- Carries torque from a motor coupling, through a holding brake, to a belt pulley.
- Datum: motor face, z = 0.
- Coupling hub: 5 mm blind bore with its floor at z 12.2, open end at z 16.7, M3 set screw.
- Brake disc: 2 mm thick at z 18.4 to 20.4, with a 6.55 mm square hole, free to slide. Fixed brake parts round it have bores of 10.8 mm (z 17.4 to 18.4) and 8.5 mm (z 20.4 to 33).
- Two ball bearings, 5 mm bore, z 33.1 to 43.1. The shaft must not move endways in them.
- Pulley: 5 mm bore, pressing on the last bearing, ending at z 52, with an M3 set screw at z 48.5.
- It is slid in from the motor's side with the coupling hub on it, through brake and bearings.
- Torque 0.14 N m, belt pull 20 N at z 48.5, 3,000 rpm.
- 3,000 a year.

Going in from the motor's side, each part of the shaft must pass what lies behind it. So it steps down toward the pulley: an 8 mm collar for the disc, a 6 mm neck through the brake, and a 4.99 mm journal for bearings and pulley. The neck's end is the shoulder for the first inner ring, and the pulley closes the set from the other side.

The collar runs from z 17 to 21.5 and is milled to a 6.5 mm square. The disc slides on it with 0.05 mm play, and the 8 mm corners clear the 8.5 mm bore. A 4.99 mm nose in front of it bottoms in the coupling hub.

Flats 0.5 mm deep at both ends take the set screws, so their burrs do not lock hub or pulley on.

Belt pull bends the journal by 20 x 7.9 = 158 N mm at the last bearing's middle, 13 MPa. That is low enough for free-cutting steel, turned between collet and tailstock. The tailstock runs in a 60° centre in the pulley's end, with a 1 mm drill and a 2.1 mm mouth. With a plain end, neck and journal would stand 30.5 mm out from the collar unsupported, six times the journal's diameter. The centre's mouth leaves 0.95 mm of steel to the flat. Thin nickel stops rust.

The model, in FreeCAD:

```python
"""Connecting shaft."""

import FreeCAD as App
import Part
from FreeCAD import Vector

CLOSE = 0.01
EDGE, LEAD_IN = 0.3, 0.5


def shaft(d, z0, z1, c0=0, c1=0):
    """One diameter of a turned outline, chamfered by c0 and c1 at its ends."""
    return [(d - 2 * c0, z0)] * bool(c0) + [(d, z0 + c0), (d, z1 - c1)] + [(d - 2 * c1, z1)] * bool(c1)


BODY_L = 288
BELT_X = 299
PULLEY_W = 7
PULLEY_X = BELT_X - PULLEY_W / 2
MOTOR_SHAFT_D = 5
FLAT_DEPTH = 0.5
MOTOR_STEP = 4.5
BRAKE_HOUSING_L = 42
MOTOR_X = BODY_L + MOTOR_STEP - BRAKE_HOUSING_L
MOTOR_SHAFT_L = 7
BRAKE_FLOOR_Z = 33
SHAFT_BEARING_Z = BRAKE_FLOOR_Z + 0.1  # the brake keeps the bearings in their seat without squeezing them
COUPLING_HUB_L = 5
COUPLING_BORE_L = 4.5
COUPLING_DISC_L = 3.6
COUPLING_FLOAT = 0.3
COUPLING_Z = MOTOR_SHAFT_L - COUPLING_BORE_L  # each shaft bottoms in its hub
COUPLING_END_Z = COUPLING_Z + 2 * (COUPLING_HUB_L + COUPLING_FLOAT) + COUPLING_DISC_L
SQUARE_Z, SQUARE_L, SQUARE_D, SQUARE_FLATS, NECK_D = 17, 4.5, 8, 6.5, 6
PULLEY_Z = PULLEY_X - MOTOR_X
SHAFT_Z, SHAFT_END_Z = COUPLING_END_Z - COUPLING_BORE_L, PULLEY_Z + PULLEY_W
SHAFT_NOSE = shaft(MOTOR_SHAFT_D - CLOSE, SHAFT_Z, SQUARE_Z, EDGE)
SHAFT_OUTSIDE = (shaft(SQUARE_D, SQUARE_Z, SQUARE_Z + SQUARE_L, 0, LEAD_IN) + shaft(NECK_D, SQUARE_Z + SQUARE_L, SHAFT_BEARING_Z)
                 + shaft(MOTOR_SHAFT_D - CLOSE, SHAFT_BEARING_Z, SHAFT_END_Z, 0, EDGE))
# 60 degree centre for the tailstock
CENTRE = [(0, SHAFT_END_Z - 2.2), (1, SHAFT_END_Z - 1.9), (1, SHAFT_END_Z - 0.95), (2.1, SHAFT_END_Z)]


def section(*outlines):
    """Half section of a turned piece: its outside, and its inside if it is hollow."""
    outside = outlines[0]
    inside = outlines[1] if len(outlines) > 1 else [(0, outside[0][1]), (0, outside[-1][1])]
    points = list(dict.fromkeys((round(d / 2, 4), round(z, 4)) for d, z in outside + inside[::-1]))
    return Part.Face(Part.makePolygon([Vector(x, 0, z) for x, z in points + points[:1]]))


def shaft_flat(d, z0, z1):
    """What is taken off a shaft for its set screw."""
    return Part.makeBox(d, d, z1 - z0, Vector(-d / 2, d / 2 - FLAT_DEPTH, z0))


piece = section(SHAFT_NOSE + SHAFT_OUTSIDE).revolve(Vector(0, 0, 0), Vector(0, 0, 1), 360)

# square that carries the brake disc
square = Part.makeBox(SQUARE_FLATS, SQUARE_FLATS, SQUARE_L, Vector(-SQUARE_FLATS / 2, -SQUARE_FLATS / 2, SQUARE_Z))
piece = piece.cut(Part.makeCylinder(SQUARE_D, SQUARE_L, Vector(0, 0, SQUARE_Z)).cut(square))

piece = piece.cut(shaft_flat(MOTOR_SHAFT_D, PULLEY_Z, SHAFT_END_Z))
piece = piece.cut(shaft_flat(MOTOR_SHAFT_D, SHAFT_Z, SQUARE_Z))
piece = piece.cut(section(CENTRE).revolve(Vector(0, 0, 0), Vector(0, 0, 1), 360))

result = piece
Part.show(result)
```
